In a fire robot's water cannon, a quarter turn of this part opens, throttles or shuts a 42 mm waterway at up to 1 MPa. From its centre, PTFE seats touch it on both sides along the flow on a sphere of 34 mm radius, between 22.5 and 27.9 mm from the waterway's axis, and the stem's tang, 9.9 mm thick between flats 12.5 wide, comes in from the side to 27.3 mm. The stem turns it with 25 N m, the water carries grit, and 120 are needed a year.

The seats need a true, hard sphere, and the water a straight passage. I bore and face the ball from 6061 tube, then turn the whole sphere in one set-up, on an expanding mandrel in the bore. Turned in two halves, it would have a seam round its middle, which would cross both seats when the valve is shut. I anodise it so that grit scores it less.

The bore is 42 mm, the same as the waterway, so the open valve adds no step. The ends are cut off 26 mm from the centre. That leaves the sphere's edge at radius 21.9, just inside the seats' contact.

The slot for the tang is 10 mm wide and runs across the bore, with its floor at 27 mm, so 6 mm of wall remain. When the ball is shut, this slot lies along the flow. The ball can then slide on the tang, and the water presses it on the far seat.

At 25 N m the tang's edges press on the slot with about 6 × 25,000 / (6 × 12.5²) = 160 MPa, against a yield of about 276.

The part in build123d (millimetres):

```python
"""Valve ball."""

from math import atan2, dist, pi, sqrt, tan
from build123d import *

WAY_R = 21


def on_ball(radius, z):
    return sqrt(radius ** 2 - z ** 2), z


VALVE_R = 34
VALVE_OUT = [on_ball(VALVE_R, -26), (*on_ball(VALVE_R, 26), VALVE_R)]
VALVE_SLOT = (10, 27)  # width, floor


def outline(points):
    """A face through the points. A third number is the radius of the arc that leads to that point, counter-clockwise if positive."""
    edges = []
    for a, b in zip(points[-1:] + points, points):
        chord = dist(a[:2], b[:2])
        if chord > 1e-6 and len(b) == 2:
            edges.append(Edge.make_line(a[:2], b))
        elif chord > 1e-6:
            bulge = (abs(b[2]) - sqrt(max(b[2] ** 2 - chord ** 2 / 4, 0))) / chord * (1 if b[2] > 0 else -1)
            crown = ((a[0] + b[0]) / 2 + bulge * (b[1] - a[1]), (a[1] + b[1]) / 2 - bulge * (b[0] - a[0]))
            edges.append(Edge.make_three_point_arc(a[:2], crown, b[:2]))
    face = Face(Wire(edges))
    return face if face.normal_at().Z > 0 else -face


def turn_at(a, b, c):
    """The angle through which a line from a over b to c turns left, in radians."""
    return (atan2(c[1] - b[1], c[0] - b[0]) - atan2(b[1] - a[1], b[0] - a[0]) + pi) % (2 * pi) - pi


def filleted(corners):
    """Points for outline() from corners whose third number is a fillet radius."""
    points = []
    for a, b, c in zip(corners[-1:] + corners, corners, corners[1:] + corners[:1]):
        if len(b) == 2:
            points.append(b)
            continue
        turn = turn_at(a, b, c)
        back = b[2] * tan(abs(turn) / 2)
        ends = [tuple(b[i] + (p[i] - b[i]) * back / dist(p[:2], b[:2]) for i in (0, 1)) for p in (a, c)]
        points += [ends[0], (*ends[1], b[2] if turn > 0 else -b[2])]
    return points


def backward(points):
    arcs = [p[2:] for p in points[1:]] + [()]
    return [(*p[:2], *(-r for r in arc)) for p, arc in zip(points, arcs)][::-1]


def half_section(outside, inside=None):
    """Half of a round piece, from its outer and inner lines of (radius, z)."""
    return Plane.XZ * outline(outside + backward(inside or [(0, outside[0][1]), (0, outside[-1][1])]))


def slab(x0, x1, y0, y1, radius=0):
    return outline(filleted([(x, y, radius) if radius else (x, y) for x, y in ((x0, y0), (x1, y0), (x1, y1), (x0, y1))]))


with BuildPart() as ball:
    revolve(half_section(VALVE_OUT, [(WAY_R, VALVE_OUT[0][1]), (WAY_R, VALVE_OUT[1][1])]), Axis.Z)
    extrude(slab(VALVE_SLOT[1], VALVE_R + 1, -VALVE_R, VALVE_R), VALVE_SLOT[0] / 2, both=True, mode=Mode.SUBTRACT)

result = ball.part
```
